We need the sliding rod that carries a drone's satellite receiver and compass, 200 a year.

It runs in an upright guide, 5.1 mm in bore and 18 mm long. An M3 clamp screw enters this guide 7 mm below its top, from the nose side. At the top the rod is bonded 10 mm deep into the receiver's seat, whose bore is also 5.1 mm. A 2 mm dowel crosses the seat 5 mm above its underside, along the drone's length.

Pushed home, the seat's underside stands 66 mm above the guide's top; drawn out, 132 mm. The rod must stop at both ends of this travel and must never turn, or the compass loses its heading. It should stay in the guide's full length throughout. The receiver and seat weigh about 40 g and see 17 g in a hard landing.

The length adds up from the drawn-out position: 18 mm in the guide, 132 mm free and 10 mm in the seat make 160 mm. The rod is 5 mm 7075 bar, sawn to length, so the stock's own surface slides in the guide.

One milled flat does three jobs. The clamp screw bears on it, it keeps the heading, and its ends stop the travel. With 66 mm of travel and a 3 mm screw it is 69 mm long, from 9.5 to 78.5 mm above the lower end. It lies 1.7 mm from the axis, so it is 0.8 mm deep and leaves 4.2 mm of the rod's thickness.

A 2.1 mm cross hole, 5 mm from the top, takes the dowel with a little play. It is square to the flat, so the compass is aligned when the seat is pinned. How the drawn-out rod sways with the rotors' vibration is still to be tested.

CAD program (build123d, mm):

```python
"""Mast."""

from build123d import *

HEIGHT = 690
ARM_Z = 510
PLATE_GAP = 46
PLATE_IN = PLATE_GAP / 2
MAST_D = 5
MAST_GRIP = 10
GPS_TOP = 624
GPS_T = 13
SEAT_L = 14
MAST_RISE = HEIGHT - GPS_TOP
MAST_GUIDE = 18
MAST_FLAT = 1.7
MAST_CLAMP_D = 3
MAST_CLAMP_IN = 7
FOOT_L = 44
MAST_PIN_SLIP = 2.1
MAST_Z, MAST_CLAMP_Z = FOOT_L - PLATE_IN - MAST_GUIDE - MAST_RISE, FOOT_L - PLATE_IN - MAST_CLAMP_IN
SEAT_Z = GPS_TOP - ARM_Z - GPS_T - SEAT_L
MAST_L = SEAT_Z + MAST_GRIP - MAST_Z
MAST_FLAT_ZS = (MAST_CLAMP_Z - MAST_Z - MAST_RISE - MAST_CLAMP_D / 2, MAST_CLAMP_Z - MAST_Z + MAST_CLAMP_D / 2)
UP = (Align.CENTER, Align.CENTER, Align.MIN)


def facing(point, way):
    """A place at the point whose z looks that way."""
    return Location(Plane(origin=point, z_dir=way))


low, high = MAST_FLAT_ZS
with BuildPart() as mast:
    Cylinder(MAST_D / 2, MAST_L, align=UP)
    with Locations((0, MAST_FLAT, low)):
        Box(MAST_D, MAST_D, high - low, align=(Align.CENTER, Align.MIN, Align.MIN), mode=Mode.SUBTRACT)
    with Locations(facing((0, 0, MAST_L - MAST_GRIP / 2), (0, 1, 0))):
        Hole(MAST_PIN_SLIP / 2)

result = mast.part
```
